- Two of these, one above and one below a trailer's cross member, clamp an upright post to it. The post supports a boat and is set to height before tightening.
- In line, from the nuts inwards: a plate 8 mm thick with 9 mm holes 49 mm apart; the cross member, 50 mm deep; the post, 40 mm square with 8 mm corner radii.
- M8 lock nuts, 9.2 mm high, are in stock.
- Each clamp must stop the post sliding under 1.4 kN, half a post's load with road shocks.
- Backed into the sea at every launch; the other parts are galvanised.
- 80 a year.

Friction holds the post, so clamping force decides the size. With 6 kN in each leg, one clamp presses with 12 kN, and at a friction of 0.15 that holds 1.8 kN against 1.4. In an M8 thread, 6 kN is 164 MPa; 316 stainless yields at about 205 and stands the sea water.

I thread both ends of an 8 mm rod while it is straight, then bend it square. The legs are 49 mm apart, which leaves 41 mm between them for the 40 mm post. The inside of each bend is 6 mm, tighter than the post's corner, so the back lies flat on the steel.

From the plate's inner face, each leg runs 21 mm outward: 8 for the plate, 9.2 for the nut and nearly 4 to spare. The thread is 30 mm long, so the nut never runs out of it.

CAD program (CadQuery, mm):

```python
"""U-bolt."""

import cadquery as cq

SIDES = (1, -1)  # starboard, port


def grid(wide, long):
    return [(i * wide / 2, k * long / 2) for k in SIDES for i in SIDES]


BEAM = (50, 80)
POST = 40
U_BOLT_D = 8
U_BOLT_HOLES = grid(49, 108)
U_BOLT_TIP = 21
U_BOLT_BEND = 10
U_BOLT_BACK = -BEAM[0] - POST - U_BOLT_D / 2

x = U_BOLT_HOLES[0][0]

path = (
    cq.Workplane("XZ")
    .moveTo(-x, U_BOLT_TIP)
    .lineTo(-x, U_BOLT_BACK + U_BOLT_BEND)
    .tangentArcPoint((-x + U_BOLT_BEND, U_BOLT_BACK), relative=False)
    .lineTo(x - U_BOLT_BEND, U_BOLT_BACK)
    .tangentArcPoint((x, U_BOLT_BACK + U_BOLT_BEND), relative=False)
    .lineTo(x, U_BOLT_TIP)
)

result = (
    cq.Workplane("XY", origin=(-x, 0, U_BOLT_TIP))
    .circle(U_BOLT_D / 2)
    .sweep(path)
)
```
